Five power devices on the mains side of a rectifier need cooling by a forced stream of air along the board.

Datum: the plane the devices are clamped to, one end of the part, and the board's top; mm.

- Devices: a bridge, 22 wide, 7 W, at 12 from the end; four insulated TO-220s, 3 W each, at 30.5, 43.5, 56.5 and 69.5. M3 screws at height 16.2.
- Fixing: two M3 screws from under the board, 7 behind the plane, 4 and 72 from the end.
- The board has bare pads and vias beneath, except for a strip 8.5 wide centred on those screws.
- Room: 80 long, 19 behind the plane, 32.5 high.
- Air flows lengthwise; allow about 35 K over it.
- The part is live at about 400 V.
- Needed: 100,000 a year.

19 W at 35 K asks for 0.54 W/K. Air runs lengthwise and the section can be constant, so extruded 6063-T6 fits: sawn to 76 mm, then drilled and tapped.

A 4 mm upright spine spreads the heat and holds the device threads. Eight fins, 1 mm thick and 14 mm long, stand behind it at 3.3 mm pitch, leaving 2.3 mm gaps for the air. Their faces add up to 8 x 2 x 14 x 76 = 17,000 mm², so the air must take 19 / (0.017 x 35) = 32 W/(m² K). That is plausible for a fan's stream and is to be tested.

The device screws lie midway between two fins. At the foot only an 8 mm strip touches the board; the rest stands 1 mm clear of pads and vias. Overall it is 18 mm wide and 31.6 mm high.

CAD program (FreeCAD, mm):

```python
"""Mains heat sink."""

import FreeCAD as App
import Part
from FreeCAD import Vector


class Sink:
    def __init__(self, length, devices, width, fin, pitch, under, over):
        self.length = length
        self.devices = devices
        self.width = width
        self.fin = fin
        self.pitch = pitch
        self.under = under
        self.over = over


MAINS_SINK = Sink(76, {"D1": 12, "Q2": 30.5, "Q3": 43.5, "D2": 56.5, "Q1": 69.5}, 18, 1, 3.3, 3, 5)
SPINE = 4
FIN_R = 0.4
SINK_SCREW_X = -7
SINK_SCREW_END = 4
DEVICE_Z = 16.2
LAND_W, LAND_H = 8, 1  # only this strip stands on the board, clear of pads and vias


def sink_feet(sink):
    return [(SINK_SCREW_X, along) for along in (SINK_SCREW_END, sink.length - SINK_SCREW_END)]


def sink_section(sink):
    """x = 0 is the devices' face; the fins stand to the left."""
    fins = [DEVICE_Z + (k + 0.5) * sink.pitch for k in range(-sink.under, sink.over)]
    points = [(0, LAND_H), (-sink.width, LAND_H), (-sink.width, SPINE), (-SPINE, SPINE)]
    for z in fins:
        low, high = z - sink.fin / 2, z + sink.fin / 2
        points += [(-SPINE, low), (-sink.width, low), (-sink.width, high), (-SPINE, high)]
    points[-1] = (0, fins[-1] + sink.fin / 2)  # the top fin is flush with the spine
    return points


sink = MAINS_SINK

# Finned profile, with the fins' tips and roots rounded
points = [Vector(x, 0, z) for x, z in sink_section(sink)]
profile = Part.Face(Part.makePolygon(points + points[:1]))
body = profile.extrude(Vector(0, sink.length, 0))
edges = [
    e
    for e in body.Edges
    if e.BoundBox.YLength > sink.length / 2
    and e.CenterOfMass.x < -SPINE + 0.01
    and e.CenterOfMass.z > LAND_H + 0.01
]
body = body.makeFillet(FIN_R, edges)

# Strip that stands on the board
land = Part.makeBox(LAND_W, sink.length, LAND_H, Vector(SINK_SCREW_X - LAND_W / 2, 0, 0))

holes = [
    Part.makeCylinder(1.5, SPINE + 1, Vector(0, along, DEVICE_Z), Vector(-1, 0, 0))  # M3
    for along in sink.devices.values()
]
holes += [
    Part.makeCylinder(1.5, SPINE, Vector(x, y, 0))  # M3
    for x, y in sink_feet(sink)
]

result = body.fuse(land).cut(holes).removeSplitter()
Part.show(result)
```
